A cable channel on a machine's base plate needs a cover that a technician can take off. Three channels a machine make 300 covers a year.

Datum: middle of the channel's length, on the plate; x along, z up, mm. The channel is 47.2 wide outside and 27 high, and runs to x = ±380. Its side walls carry M3 nuts at x = ±365, z = 15, on both sides. Its +y wall has a notch, open at the top, from z = 6 up and 90 long, centred on x = −125. Cables pass there, and the cover must close the notch above z = 24. A rubber edging, pushed on after the cover, goes round this opening over both channel and cover and keeps the cables off the cut edges. The cover must not rest on the plate.

It keeps dust and feet off the cables, indoors, and carries no other load.

The cover is an inverted U that slips over the channel, so dust falling from above meets no open joint. It is laser-cut from 1.2 mm stainless 304 and bent twice; it needs no paint.

Outside it measures 50 mm, which leaves 47.6 mm inside and 0.2 mm of play a side. The roof is at 30 mm, with 1.8 mm of air over the channel's walls. The skirts are 26 mm deep and end 4 mm above the plate, so the cover cannot rest there.

Four 3.4 mm holes take the side screws. With the screws in the skirts, the roof stays smooth.

The window in the +y skirt is open at the bottom and ends at 24 mm. It drops over cables already lying in the channel's notch, so the cover comes off without unplugging anything, once the rubber edging is pulled off. It is 760 mm long, as the channel.

The model, in build123d:

```python
"""Trunk lid."""

import math
from build123d import *

CLEARANCE = {3: 3.4, 4: 4.5, 5: 5.5, 6: 6.6, 8: 9, 12: 13.5}
TRUNK_L = 760
TRUNK_W = 50
TRUNK_H = 30
TRUNK_T = 1.2
TRUNK_SKIRT = 26
TRUNK_LID_X = 365
TRUNK_LID_Z = 15
WINDOW_X, WINDOW_L, WINDOW_Z = -125, 90, (6, 24)  # where the cables pass through the +y side
DOWN = (Align.CENTER, Align.CENTER, Align.MAX)
CUT = Mode.SUBTRACT
LID_STUDS = [Pos(s * TRUNK_LID_X, 0, TRUNK_LID_Z) * Rot(t * 90, 0, 0) for s in (-1, 1) for t in (-1, 1)]


def sink(d, depth, lead=0):
    """A round hole down from each current place, with a lead-in."""
    Cylinder(d / 2, depth, align=DOWN, mode=CUT)
    if lead:
        Cone(d / 2, d / 2 + lead, lead, align=DOWN, mode=CUT)


def strip(points, thickness, plane):
    """The section of a bent sheet along its middle line; each bend has an inner radius of one thickness."""
    with BuildSketch(plane) as sheet:
        with BuildLine():
            FilletPolyline(*points, radius=1.5 * thickness)
            offset(amount=thickness / 2, side=Side.BOTH, kind=Kind.ARC)
        make_face()
        for end, before in ((points[0], points[1]), (points[-1], points[-2])):
            heading = Vector(end) - Vector(before)
            with Locations(Pos(*end) * Rot(0, 0, math.degrees(math.atan2(heading.Y, heading.X)))):
                Rectangle(thickness, thickness * 1.2, align=(Align.MIN, Align.CENTER), mode=CUT)
    return sheet.sketch


y, z = (TRUNK_W - TRUNK_T) / 2, TRUNK_H - TRUNK_T / 2
with BuildPart() as lid:
    extrude(strip([(-y, TRUNK_H - TRUNK_SKIRT), (-y, z), (y, z), (y, TRUNK_H - TRUNK_SKIRT)], TRUNK_T, Plane.YZ), amount=TRUNK_L / 2, both=True)
    with Locations(*[p * Pos(0, 0, TRUNK_W / 2) for p in LID_STUDS]):
        sink(CLEARANCE[3], 10)
    with Locations((WINDOW_X, TRUNK_W / 2, WINDOW_Z[1])):
        Box(WINDOW_L, 10, TRUNK_H, align=DOWN, mode=CUT)

result = lid.part
```
